- Bottom flange of a hollow arm that carries half of a track unit's outboard pivot load back to a bracket. One in the front arm and one in the rear, 400 a year.
- Datum: x from the drive wheel's axis, y from the belt's middle plane, inboard positive.
- Arm walls: the outer one's inner face is at x = 615. The inner one, x = 477 to 487, stands on the floor.
- Ends: bracket face at y = 347, end plate at y = -230.
- Pull along the floor: about 375 kN at the bracket, 270 kN at y = 150, falling towards the end plate.
- Underside: meets a rubber pad and steel stops at x = 532, within 120 mm of the middle.
- Two scrapers hang under the front arm, one on each side of the middle. Each is held by two M12 at x = 506 and 586, 198 mm from the middle. The rear arm has none.
- Drive wheel: fills x below 360 within 260 mm of the middle.

The pull grows steadily towards the bracket, so the width should too. Towards the end plate the floor runs from x = 466 to 615. That puts its inner edge 11 mm outside the inner wall, a ledge for the weld. From about the middle plane the edge sweeps in to x = 350 at the bracket, with a 500 mm radius at the start so that there is no notch. At y = 150 the floor is already 171 mm wide, and 270 kN over 171 x 19 mm makes 83 MPa. At y = 198 two scraper holes leave 164 x 19 mm for about 296 kN, which makes 95 MPa, the highest in the floor. At the bracket the section is 265 x 19 mm, and 375 kN makes 74 MPa across the weld, which is the place most likely to crack. That end is drawn square, but it must be bevelled and welded through its full thickness. The sweep is clear of the wheel.

S355 plate of 19 mm also takes the knocks of the stops and gives an M12 thread enough length. The front arm's two scrapers take four holes. The rear arm needs none but has them too, so the same laser-cut piece fits both arms, on a left or a right unit.

The part in build123d (millimetres):

```python
"""Arm floor. It closes the arm and meets the stop pad. The scrapers fit either arm, for a left or a right unit."""

import math
from build123d import *

T2 = 1.52
T10 = 9.53
T19 = 19.05
T25 = 25.4
T32 = 31.75
T38 = 38.1
YOKE_W = 385
YOKE_PAD_W = 308
ARM_END_W = YOKE_PAD_W - T19 - T25 - T2
ARM_X = (477, 625)
ARM_FLOOR_X = 466
ARM_FLARE = (350, 150)
FLARE_TOE = 14
BRACKET_W = YOKE_W - T38
ARM_LENGTH = BRACKET_W + ARM_END_W - T32
SCRAPER_X, SCRAPER_SPAN, SCRAPER_W = 546, 80, 198


def outline(corners):
    """A face through corners, each sharp, rounded or chamfered."""
    points, cuts = [Vector(*c[:2]) for c in corners], []
    for k, (corner, here) in enumerate(zip(corners, points)):
        back, on = (points[k - 1] - here).normalized(), (points[(k + 1) % len(points)] - here).normalized()
        size, half = corner[2] if len(corner) > 2 else 0, math.radians(back.get_angle(on)) / 2
        reach = size / math.tan(half) if size > 0 else -size
        crown = here + (back + on).normalized() * (size / math.sin(half) - size) if size > 0 else None
        cuts.append((here + back * reach, crown, here + on * reach))
    with BuildSketch() as sketch:
        with BuildLine():
            for (start, crown, end), following in zip(cuts, cuts[1:] + cuts[:1]):
                if crown is not None:
                    ThreePointArc(start, crown, end)
                elif start != end:
                    Line(start, end)
                if (following[0] - end).length > 1e-6:
                    Line(end, following[0])
        make_face()
    face = sketch.face()
    return face if face.normal_at().Z > 0 else -face


SCRAPER_HOLES = [(s * SCRAPER_SPAN / 2 - SCRAPER_X, SCRAPER_W) for s in (-1, 1)]
ARM_FLOOR_HOLES = [(-x, s * y) for x, y in SCRAPER_HOLES for s in (-1, 1)]

outer, tip = ARM_X[1] - T10, BRACKET_W - ARM_LENGTH
with BuildPart() as floor:
    extrude(outline([(ARM_FLOOR_X, tip), (outer, tip), (outer, BRACKET_W), (ARM_FLARE[0], BRACKET_W), (ARM_FLARE[0], BRACKET_W - FLARE_TOE),
                     (ARM_FLOOR_X, ARM_FLARE[1], 500)]), T19)
    with Locations(*ARM_FLOOR_HOLES):
        Hole(12 / 2)

result = floor.part
```
